Closes the filler of a liquid nitrogen cold trap between fills, to keep dirt out. The nitrogen boils all the time, and its gas must never be shut in.

- The plug rests on the end of a pour tube of 19 mm bore, flush with the filler's mouth and held by a ring 23.5 mm across.
- Gas also leaves round that ring, up to 30.8 mm across. The plug must not cover this path.
- The pour tube itself must stay vented with the plug in place.
- The filler leans 27° from upright, and the plug must not topple out.
- An operator in thick gloves lifts it off for every fill. It must never jam or freeze tight.
- The mouth's centre is 320 mm from the trap's axis, and everything must stay within 400 mm.
- Temperatures from -196 to 40 °C.
- Make 60 a year.

A plug that seals would turn the vessel into a bomb, so this one only rests in place by its weight. It has an 8 mm hole from end to end, which vents the pour tube. Its foot is 23 mm across, inside the 23.5 mm ring, so the gas path round the ring stays open too.

A pilot 20 mm long reaches into the tube and keeps the plug from toppling at 27° of lean. At 18.4 mm it has 0.6 mm of play in the 19 mm bore. PTFE shrinks more than steel, so the fit only gets looser in the cold. It also stays tough at -196 °C, and ice hardly sticks to it.

Above the foot the body widens to 31 mm at 25 mm height, then narrows to 27 mm at the top, 37 mm up. Gloved fingers can pull under the widest part, and gas can escape below it.

All of it is round, so it is turned, drilled and parted off from rod in one set-up.

The model, in CadQuery:

```python
"""Fill plug."""

import cadquery as cq

EDGE = 0.7
PLUG_D, PLUG_FOOT_D, PLUG_TOP_D, PLUG_WAIST, PLUG_H = 31, 23, 27, 25, 37
PLUG_TIP, PILOT_D, VENT_D = 20, 18.4, 8


def turned(section):
    """A round piece, from the (r, z) corners of its section."""
    return cq.Workplane("XZ").polyline(section).close().revolve(360, (0, 0, 0), (0, 1, 0))


def fill_plug_line():
    """From the tip up; the foot rests on the pour tube at z = 0, and the loose pilot keeps it from toppling."""
    pilot = PILOT_D / 2
    return [(pilot - EDGE, -PLUG_TIP), (pilot, EDGE - PLUG_TIP), (pilot, 0), (PLUG_FOOT_D / 2, 0),
            (PLUG_D / 2, PLUG_WAIST), (PLUG_TOP_D / 2, PLUG_H - EDGE), (PLUG_TOP_D / 2 - EDGE, PLUG_H)]


plug = turned([(0, -PLUG_TIP)] + fill_plug_line() + [(0, PLUG_H)])
vent = cq.Workplane("XY", origin=(0, 0, -PLUG_TIP - 1)).circle(VENT_D / 2).extrude(PLUG_TIP + PLUG_H + 2)
plug = plug.cut(vent)  # boil-off always has a way out

result = plug
```
